- A wheel bogie of a mobile robot turns on a pin that sticks out of the chassis wall. This piece stiffens the wall round the pin's boss.
- Wall: steel, 4.76 thick. The piece lies on its inner face.
- Boss: steel, 31.75 diameter, 36 long, through the wall and flush with its outer face.
- Load: up to 3 kN upward on the pin, with a tilting moment of up to 90 Nm, since the bogie's caster stands inside the wall and its wheel outside.
- Room: a cross wall stands 40 mm behind the boss's axis, and the floor is 58 mm below it.
- All these parts are joined for good, then coated.
- 120 a year.

The moment of 90 Nm tries to tilt the boss in a thin wall. Round a 32 mm hole that is about 110 N per millimetre of edge. Round a 64 mm circle it falls to about 28, since it goes with the square of the diameter.

So the piece is a plain ring, 64 outside and 32 inside, welded to both wall and boss. I can't go much larger: its edge is 8 mm from the cross wall, and the weld needs that.

At 9.53 mm thick it brings the steel round the boss to 14.3 mm, so the boss is held along more of its length. It is S355 like the wall, laser cut. The bore needs no machining, because it only has to slip over the boss before welding.

CAD program (build123d, mm):

```python
"""Boss plate. Spreads a wheel bogie's overhung load into the chassis wall."""

from build123d import *

PLATE_10 = 9.53
BOSS_HOLE = 32
BOSS_PLATE_D = 64


def oblong(x0, x1, y0, y1, r=0):
    return [(x0, y0, r), (x1, y0, r), (x1, y1, r), (x0, y1, r)]


def outline(points, plane=Plane.XY):
    """The sketch of a polygon; a third number rounds that corner."""
    if sum(a[0] * b[1] - b[0] * a[1] for a, b in zip(points, [*points[1:], points[0]])) < 0:
        points = points[::-1]
    with BuildSketch(plane) as sketch:
        Polygon(*[p[:2] for p in points], align=None)
        for x, y, r in (p for p in points if len(p) > 2 and p[2]):
            fillet(sketch.vertices().sort_by_distance((x, y, 0))[0], r)
    return sketch.sketch


def turned(profile, mode=Mode.ADD):
    """A body round z from (radius, z) points."""
    revolve(outline(profile, Plane.XZ), Axis.Z, mode=mode)


with BuildPart() as part:
    turned(oblong(BOSS_HOLE / 2, BOSS_PLATE_D / 2, 0, PLATE_10))

result = part.part
```
